- Job: carries and covers the two cutting discs of a robotic mower, and hangs on its lifting arms.
- Datum: mower's middle, under the front axle, at blade height; y rearward, mm.
- Spindles: (85, 160) and (-85, 235), the second turned by 180 degrees. Blades reach 90; disc rims stand up to z 10.
- Motors: seat at z 29, spigot 22, four M4 on a 40 circle, O-ring 48 x 1.5.
- Motor covers: screws of 4.2 at (±38, 14) and (0, -38) from each spindle.
- Finger guards: seat at z -4, three 2.9 screws at radius 101, at 0 and ±55 degrees from straight outward.
- Arms: 6 mm pins at y 195.9, z 35 and 65; their bushes bear at x ±20.
- Sensor magnet: 9 across, at (0, 203.9), z 66.
- Load: a root catches the rim with 250 N.
- Wet grass, stones; 20,000 a year.

Guard, motor seats and arm mount have to keep their places to one another, so they are one moulding. PP-GF30 is stiff enough, takes up little water and suits the volume.

The guard is a pan round both blade circles with a 3 mm wall. Its inside stands about 5 mm off the blade tips, and its ceiling at z 12 clears the discs by 2 mm. Over each spindle the roof rises to a seat at z 29, which makes room for the hub and the motor's screw heads.

The arms grip a tower with two cheeks, joined by a web. The cheeks are 4 mm thick at the foot, and their draft leaves 3.6 mm at the lower pin. A root that pulls at the middle of the rim with 250 N, 39 mm below the lower pin, loads the pins with 325 N above and 575 N below. On two cheeks and a 6 mm pin that is 13 MPa. At the pan's outer end, 183 mm from the middle, the same pull also twists the tower by 46 N m. Between cheeks 36 mm apart that is 1270 N, or 635 N at each pin if the two share it. The worse lower hole then bears 288 + 635 = 923 N, which is 43 MPa, about half of what PP-GF30 stands in a short pull. Two gussets run 50 mm back from the tower and spread its load into the roof.

CAD program (build123d, mm):

```python
"""Deck."""

import math
from build123d import *

CUT = 60
SPINDLES = [(85, 160), (-85, 235)]  # with blades that reach 90, a swath of 350
SIDES = (1, -1)
DRAFT = 1
COVE, ROOT = 1.5, 0.8  # radii of the mouldings' inside corners: between walls, and at the roots of ribs and bosses
LARGE, SMALL = (9, 3.3, 4.6), (6.4, 2.3, 3.3)  # for tapping screws of 4.2 and 2.9
FINE_DRAFT = 0.6  # ribs, bosses and core pins
WALL = 3
ARM, ARM_GAP, PIVOT_Y, PIVOT_Z, DECK_PIVOT = 150, 30, 50, 130, 35  # the lower pivots: on the chassis, and over the blades
CHEEK_X = (16, 20)
PIVOT_BORE = 6.1
GUARD_R, GUARD_RIM, GUARD_Z, SEAT_Z = 98, -4, 12, 29  # over the blades
CUP_SCREWS = [(38, 14), (-38, 14), (0, -38)]
SPINDLE_PCD = 40
COMB_LUGS = (-55, 0, 55)


def arm_angle(cut):
    return math.degrees(math.asin((cut + DECK_PIVOT - PIVOT_Z) / ARM))


TOWER_Y = PIVOT_Y + ARM * math.cos(math.radians(arm_angle(CUT)))


def outline(points, grow=0.0):
    """A closed wire through corners (x, y, radius), set out by grow."""
    pts = [Vector(p[0], p[1]) for p in points]
    turn = math.copysign(1, sum(a.cross(b).Z for a, b in zip(pts, pts[1:] + pts[:1])))
    corners = []
    for k, here in enumerate(pts):
        a, b = (here - pts[k - 1]).normalized(), (pts[(k + 1) % len(pts)] - here).normalized()
        tip = here + Vector(a.Y + b.Y, -a.X - b.X) * (turn * grow / (1 + a.dot(b)))
        if len(points[k]) < 3 or not points[k][2]:
            corners.append([tip])
            continue
        r = max(points[k][2] + grow * turn * math.copysign(1, a.cross(b).Z), 0.3)
        half = math.acos(a.dot(b)) / 2
        corners.append([tip - a * (r * math.tan(half)), tip + (b - a).normalized() * (r / math.cos(half) - r), tip + b * (r * math.tan(half))])
    edges = []
    for one, after in zip(corners, corners[1:] + corners[:1]):
        edges += [Edge.make_three_point_arc(*one)] if len(one) == 3 else []
        edges.append(Edge.make_line(one[-1], after[0]))
    return Wire(edges)


def rect(x0, x1, y0, y1, r=0):
    return [(x0, y0, r), (x1, y0, r), (x1, y1, r), (x0, y1, r)]


def both(half):
    """An outline from its +x half."""
    return [*half, *((-p[0], *p[1:]) for p in half[::-1] if p[0])]


def tiers(*rings, on=Plane.XY):
    """A ruled solid through rings (corners, height, grow)."""
    return Solid.make_loft([on.offset(z).location * outline(points, grow) for points, z, grow in rings], ruled=True)


def pad(points, z0, z1, grow=0.0, draft=DRAFT, on=Plane.XY):
    """An outline raised from z0 to z1, narrowing by its draft."""
    if not draft:
        return Solid.extrude(Face(on.offset(z0).location * outline(points, grow)), on.z_dir * (z1 - z0))
    return tiers((points, z0, grow), (points, z1, grow - abs(z1 - z0) * math.tan(math.radians(draft))), on=on)


def post(d, z0, z1, at=(0, 0), draft=DRAFT, on=Plane.XY):
    """A round boss or core pin, d across at z0, narrowing toward z1."""
    base = Plane(on.from_local_coords((*at, z0)), x_dir=on.x_dir, z_dir=on.z_dir * math.copysign(1, z1 - z0))
    if not draft:
        return Solid.make_cylinder(d / 2, abs(z1 - z0), base)
    return Solid.make_cone(d / 2, d / 2 - abs(z1 - z0) * math.tan(math.radians(draft)), abs(z1 - z0), base)


def rod(d, z0, z1, at=(0, 0), on=Plane.XY):
    return post(d, z0, z1, at, 0, on)


def rib(a, b, z0, z1, root=2.0, draft=FINE_DRAFT):
    """A straight rib from a to b, root thick at z0."""
    n = Vector(b[1] - a[1], a[0] - b[0]).normalized() * (root / 2)
    return pad([(p[0] + k * n.X, p[1] + k * n.Y) for p, k in ((a, 1), (b, 1), (b, -1), (a, -1))], z0, z1, draft=draft)


def gusset(a, b, z0, z1, root, toe=4):
    """A rib along y from a to b at z0, which slopes from b to z1 at a, and ends in a toe at both."""
    side = [(a[1], z0), (b[1], z0), (b[1], z0 + math.copysign(toe, z1 - z0)), (a[1] + toe, z1), (a[1], z1)]
    return (rib(a, b, z0, z1, root) & pad(side, a[0] - root, a[0] + root, 0, 0, ALONG_X)).solid()


def bosses(spots, root, tip, d=LARGE[0], on=Plane.XY):
    """Bosses that are d across at their tips."""
    return [post(d + 2 * abs(tip - root) * math.tan(math.radians(FINE_DRAFT)), root, tip, at, FINE_DRAFT, on) for at in spots]


def pilots(spots, mouth, floor, d=LARGE[1], on=Plane.XY):
    return [post(d, mouth, floor, at, FINE_DRAFT, on) for at in spots]


def holes(spots, z0, z1, d=LARGE[2], on=Plane.XY):
    return [rod(d, z0, z1, at, on) for at in spots]


def polar(r, angle, at=(0, 0)):
    return at[0] + r * math.cos(math.radians(angle)), at[1] + r * math.sin(math.radians(angle))


def circle_of(r, count, start=0, at=(0, 0)):
    return [polar(r, start + k * 360 / count, at) for k in range(count)]


def level(shape, z):
    """The edges that lie flat at the height z."""
    return [edge for edge in shape.edges() if all(abs((edge @ t).Z - z) < 0.001 for t in (0, 0.4, 1))]


def rounded(body, z, r):
    """A body with its edges at the height z rounded."""
    return body.fillet(r, level(body, z))


def corners(shape, z=None, way=1, least=30):
    """The edges at which a shape's faces meet in an inside (1) or outside (-1) corner of so many degrees: all, or those at the height z."""
    sides = {edge: [] for edge in (shape.edges() if z is None else level(shape, z))}
    for face in shape.faces():
        for edge in face.edges():
            if edge in sides:
                sides[edge].append((face.normal_at(edge @ 0.5), edge % 0.5))
    return [edge for edge, ((normal, along), *others) in sides.items() if others and way * others[0][0].cross(normal).dot(along) > math.sin(math.radians(least))]


ALONG_X = Plane.YZ
SPINDLE_PLACES = [Location((x, y, 0), (0, 0, 0 if x > 0 else 180)) for x, y in SPINDLES]
DECK_MAGNET, DECK_MAGNET_Z = (0, TOWER_Y + 8), DECK_PIVOT + ARM_GAP + 1  # under the home sensor
MOTOR_RING_Z = SEAT_Z - 1.15  # the floor of the groove for the O-ring under a motor
SPINDLE_HOLES, TOWER_PIVOTS = circle_of(SPINDLE_PCD / 2, 4, 45), [(TOWER_Y, DECK_PIVOT), (TOWER_Y, DECK_PIVOT + ARM_GAP)]


def guard_body(depth=0.0):
    (xa, ya), (xb, yb) = SPINDLES
    r, half = GUARD_R, math.hypot(xa - xb, ya - yb) / 2 + GUARD_R
    pan = Location(((xa + xb) / 2, (ya + yb) / 2, 0), (0, 0, math.degrees(math.atan2(ya - yb, xa - xb)))) * pad(rect(-half, half, -r, r, r - 1), GUARD_RIM - depth, GUARD_Z + WALL - depth, -depth, 2)
    seat = rounded(pad(rect(-48, 48, -48, 53, 30), GUARD_Z - depth, SEAT_Z - depth, -depth, 2), SEAT_Z - depth, COVE + WALL - depth)
    body = rounded(pan, GUARD_Z + WALL - depth, COVE + WALL - depth).fuse(*(place * seat for place in SPINDLE_PLACES)).solid()
    return body.fillet(COVE + depth, corners(body))


COMB_SCREWS = [polar(GUARD_R + 3, a) for a in COMB_LUGS]

inner, outer = CHEEK_X
magnet, top = DECK_MAGNET, DECK_PIVOT + ARM_GAP + 6
with BuildPart() as deck:
    add(guard_body())
    add([pad(both([(inner, TOWER_Y + 6.5, ROOT), (inner, TOWER_Y - 9), (outer, TOWER_Y - 9), (outer, TOWER_Y + 12), (inner, TOWER_Y + 12), (inner, TOWER_Y + 9.5, ROOT)]), GUARD_Z + 1, top, draft=0.5), *bosses([magnet], GUARD_Z + 1, DECK_MAGNET_Z, 8.4),
         *(gusset((s * (inner + 2), TOWER_Y + 10), (s * (inner + 2), TOWER_Y + 60), GUARD_Z + 1, top - 6, 2.6) for s in SIDES)])
    fillet(corners(deck, GUARD_Z + WALL), ROOT)
    add([place * boss for place in SPINDLE_PLACES for boss in bosses(COMB_SCREWS, GUARD_RIM, GUARD_Z, 7.6)])
    add(guard_body(WALL), mode=Mode.SUBTRACT)
    add([place * solid for place in SPINDLE_PLACES for solid in bosses(CUP_SCREWS, SEAT_Z - 2, SEAT_Z - 14)])
    add([*(place * solid for place in SPINDLE_PLACES for solid in (rod(22.2, 20, 35), *holes(SPINDLE_HOLES, 20, 35, 4.5), *pilots(CUP_SCREWS, SEAT_Z, SEAT_Z - 12), *pilots(COMB_SCREWS, GUARD_RIM, GUARD_Z - 2.5, SMALL[1]), rod(51.6, MOTOR_RING_Z, 35).cut(rod(47.6, 20, 35)))),
         *holes(TOWER_PIVOTS, -25, 25, PIVOT_BORE, ALONG_X), post(11, top, DECK_MAGNET_Z, magnet, 3), *pilots([magnet], DECK_MAGNET_Z, DECK_MAGNET_Z - 9, SMALL[1]),
         *pilots([magnet], GUARD_Z, DECK_MAGNET_Z - 11, 5.4)], mode=Mode.SUBTRACT)

result = deck.part
```
